This slide carries the top jaw in a six-jaw lathe chuck (1,800 slides a year), amid coolant and chips; a lever drives it inward with 12.7 kN, 27 mm behind the chuck's face, against 10.7 kN of grip 19.5 mm in front. From axis and face, jaw open: the guide ends at radius 125, 31 mm wide to 18 deep, 46 wide to 33; the lever's head, 30 wide, 11.85 thick, crowned R9, enters from behind at radius 95.5; a fixed M10 catch screw at radius 64 ends 25 deep; grease goes from an M6 nipple in the outer end, through a cross drilling shut by two M4 x 3 set screws, to floor holes at radius 98, 19.5 off centre. Moving from 2.1 mm outward to 8.2 inward, it must close the cover's 31.6 mm notch (from radius 42, underside 17.8 deep), clear 11 mm feet at radius 47.5, 30° aside, and take 1.5 mm x 60° serrations and a T-nut, head 18 x 7, neck 12.

The lever's crowned head decides the steel. On 26 mm of socket it presses with 12,700 / 26 = 488 N/mm, or 0.418 x √(488 x 206,000 / 9) = 1,400 MPa, so the jaw is milled from 16MnCr5, case-hardened and ground.

Grip and drive tip it with 10.7 x 46.5 = 500 Nm, which a 15 mm flange carries between the guide's lips and floor. The neck guides it sideways with 0.04 mm play; the flange has 0.5 mm, so the two don't fight.

The 12 mm socket has relieved corners for the head's square ends and a bevelled mouth to let it in. A 34 mm wide tongue overlaps the notch by about 1 mm on three sides, even fully out, and its scooped sides pass the cover's feet. The catch screw's closed slot leaves 0.5 mm at either end of travel, so it touches only if the lever fails.

A sunk nipple hole feeds grooves inward along the lips and back along the sole.

The part in build123d (millimetres):

```python
"""Master jaw: x runs outward from radius 50.75 (jaw open), z forward from the chuck's face."""

from math import asin, atan2, degrees, hypot, radians, tan
from build123d import *

PLAY = 0.04
RELIEF_W, RELIEF_DEPTH = 3, 0.4  # run-out for the grinding wheel
GUIDE_W = 31
WAY_W = 46
LIP_Z = -18
WAY_Z = -33
M10_CLEAR = 11
PITCH, CREST, SERRATION_Z = 1.5, 0.45, 3.5
ROOT = PITCH / 4 / tan(radians(30))
SLOT_W = 12
JAW_AT = 50
JAW_W = 31
MASTER_AT, MASTER_L = JAW_AT + PITCH / 2, 72
END_W, END_BEVEL, STEP_L, STEP_Z = 24, 4, 1.5, 1.5
FLANGE_W, TONGUE_W, TONGUE_L, TONGUE_R, TONGUE_ROOT_X = 45.5, 34, 12, 6.5, -1.5
TEE_W, TEE_TOP_Z, TEE_FLOOR_Z, THROAT_W, THROAT_Z = 19, -9.5, -17, 13, -1
NIPPLE_Z, NIPPLE_CB_D, NIPPLE_CB_DEPTH = -23, 16, 10
NIPPLE_HOLE_DEPTH = 8.5
SOCKET_L, SOCKET_Z, SOCKET_RELIEF, SOCKET_CHAMFER = 12, -21, (14, 4), 1
SAFETY_AT = 64
SAFETY_SLOT_Z = -24.5
GREASE_D = 3
GREASE_R = 2.5
GREASE_DEPTH = 0.7
GREASE_X, GREASE_SPAN, LIP_GROOVE_Y, SOLE_GROOVE_Y = 55.25, (12, 65), 18.5, 19.5
RETURN_Y = (LIP_GROOVE_Y + SOLE_GROOVE_Y) / 2
CROSS_D = 3.3
BLANK_D = 4
BLANK_TAP = 4.2
STROKE = 12
JAW_REACH = (-2.1, 8.2)
PIVOT_AT = 98
LONG_ARM, BALL_DROP, SHORT_ARM, HEAD_LEAN = 54, 12.5, 27, 5.5
LEVER_W = 30
LEVER_OPEN = degrees(atan2(BALL_DROP, LONG_ARM) + asin((STROKE / 2 - BALL_DROP) / hypot(LONG_ARM, BALL_DROP)))
HEAD = Vector(-HEAD_LEAN, SHORT_ARM)
SOCKET_X = PIVOT_AT + HEAD.rotate(Axis.Z, -LEVER_OPEN).X - MASTER_AT
SAFETY_X = SAFETY_AT + sum(JAW_REACH) / 2 - MASTER_AT
UP = (Align.CENTER, Align.CENTER, Align.MIN)


def serration(length, z, facing):
    """The vee grooves of a face whose pitch line lies at z and which looks up (1) or down (-1)."""
    with BuildPart() as grooves:
        with BuildSketch(Plane.XZ):
            with Locations([(i * PITCH, z) for i in range(round(length / PITCH) + 1)]):
                half = (ROOT + CREST) * tan(radians(30))
                Polygon((0, -ROOT), (half, CREST), (-half, CREST), align=None, rotation=90 - 90 * facing)
        extrude(amount=JAW_W, both=True)
    return grooves.part


def master_outline():
    """The outer corners are bevelled to stay inside the rim; only with the jaw fully out do they pass it, by 0.4 mm."""
    with BuildSketch() as outline:
        Polygon((-TONGUE_L, 0), (MASTER_L, 0), (MASTER_L, END_W / 2), (MASTER_L - END_BEVEL, FLANGE_W / 2),
                (-TONGUE_L, FLANGE_W / 2), align=None)
        mirror(about=Plane.XZ)
    return outline.sketch


def safety_slot():
    """The screw clears both its ends over the jaw's whole reach, and catches the jaw only if its lever breaks."""
    with BuildSketch() as slot:
        with Locations((SAFETY_X, 0)):
            SlotCenterToCenter(JAW_REACH[1] - JAW_REACH[0], M10_CLEAR)
    return slot.sketch


neck, top, sole, lip = (GUIDE_W - PLAY) / 2, SERRATION_Z + CREST, WAY_Z + PLAY / 2, LIP_Z - PLAY / 2
with BuildPart() as groove:  # for grease
    with BuildSketch():
        SlotCenterToCenter(GREASE_SPAN[1] - GREASE_SPAN[0], 2 * GREASE_R)
        split(bisect_by=Plane.XZ)
    revolve(axis=Axis.X)
with BuildPart() as jaw:
    with BuildSketch(Plane.YZ):
        Polygon((0, sole), (FLANGE_W / 2, sole), (FLANGE_W / 2, lip), (neck, lip), (neck, top), (SLOT_W / 2, top),
                (SLOT_W / 2, THROAT_Z), (THROAT_W / 2, THROAT_Z), (THROAT_W / 2, TEE_TOP_Z), (TEE_W / 2, TEE_TOP_Z),
                (TEE_W / 2, TEE_FLOOR_Z), (0, TEE_FLOOR_Z), align=None)  # square T-slot corners
        mirror(about=Plane.YZ)
    extrude(amount=MASTER_L, both=True)
    extrude(master_outline(), WAY_Z, both=True, mode=Mode.INTERSECT)
    with Locations((0, 0, lip)), GridLocations(0, 2 * neck, 1, 2):
        Box(2 * MASTER_L, 2 * RELIEF_DEPTH, RELIEF_W, align=UP, mode=Mode.SUBTRACT)
    with Locations((-TONGUE_L / 2, 0, lip)):  # the flange runs on under the cover as a tongue, and shuts its notch against chips
        Box(TONGUE_L, WAY_W, top - lip, align=UP, mode=Mode.SUBTRACT)
    with BuildSketch(Plane.XY.offset(sole)):  # room for the cover's feet
        with Locations((TONGUE_ROOT_X - TONGUE_L / 2, 0)), GridLocations(0, TONGUE_W + 2 * TONGUE_R, 1, 2):
            SlotCenterToCenter(TONGUE_L, 2 * TONGUE_R)
    extrude(amount=lip - sole, mode=Mode.SUBTRACT)
    add(serration(MASTER_L, SERRATION_Z, 1), mode=Mode.SUBTRACT)
    with Locations((0, 0, STEP_Z), (MASTER_L, 0, STEP_Z)):
        Box(2 * STEP_L, WAY_W, top, align=UP, mode=Mode.SUBTRACT)
    with BuildSketch(Plane.XY.offset(SOCKET_Z)):
        with Locations((SOCKET_X, 0)):
            Rectangle(SOCKET_L, LEVER_W)
            with GridLocations(0, LEVER_W, 1, 2):
                SlotOverall(*SOCKET_RELIEF)
    extrude(amount=WAY_Z - SOCKET_Z, mode=Mode.SUBTRACT)
    with BuildSketch(Plane.XZ):  # lead-in for the lever's head
        with Locations((SOCKET_X, sole)):
            RegularPolygon(SOCKET_L / 2 + SOCKET_CHAMFER, 4)
    extrude(amount=LEVER_W / 2, both=True, mode=Mode.SUBTRACT)
    with BuildSketch(Plane.XY.offset(SAFETY_SLOT_Z)):
        add(safety_slot())
    extrude(amount=WAY_Z - SAFETY_SLOT_Z, mode=Mode.SUBTRACT)
    with Locations(Location((MASTER_L, 0, NIPPLE_Z), (0, 90, 0))):
        CounterBoreHole(3, NIPPLE_CB_D / 2, NIPPLE_CB_DEPTH, NIPPLE_CB_DEPTH + NIPPLE_HOLE_DEPTH)
    with Locations([Location((GREASE_X, side * FLANGE_W / 2, NIPPLE_Z), (-90 * side, 0, 0)) for side in (-1, 1)]):
        CounterBoreHole(CROSS_D / 2, BLANK_D / 2, BLANK_TAP, FLANGE_W / 2)
    with Locations((GREASE_X, 0, lip)), GridLocations(0, 2 * LIP_GROOVE_Y, 1, 2):
        Hole(GREASE_D / 2, lip - NIPPLE_Z)
    for y, z in (LIP_GROOVE_Y, lip + GREASE_R - GREASE_DEPTH), (SOLE_GROOVE_Y, sole - GREASE_R + GREASE_DEPTH):
        with Locations((sum(GREASE_SPAN) / 2, 0, z)), GridLocations(0, 2 * y, 1, 2):
            add(groove, mode=Mode.SUBTRACT)
    with Locations((GREASE_SPAN[0], 0, lip)), GridLocations(0, 2 * RETURN_Y, 1, 2):
        Hole(GREASE_D / 2)

result = jaw.part
```
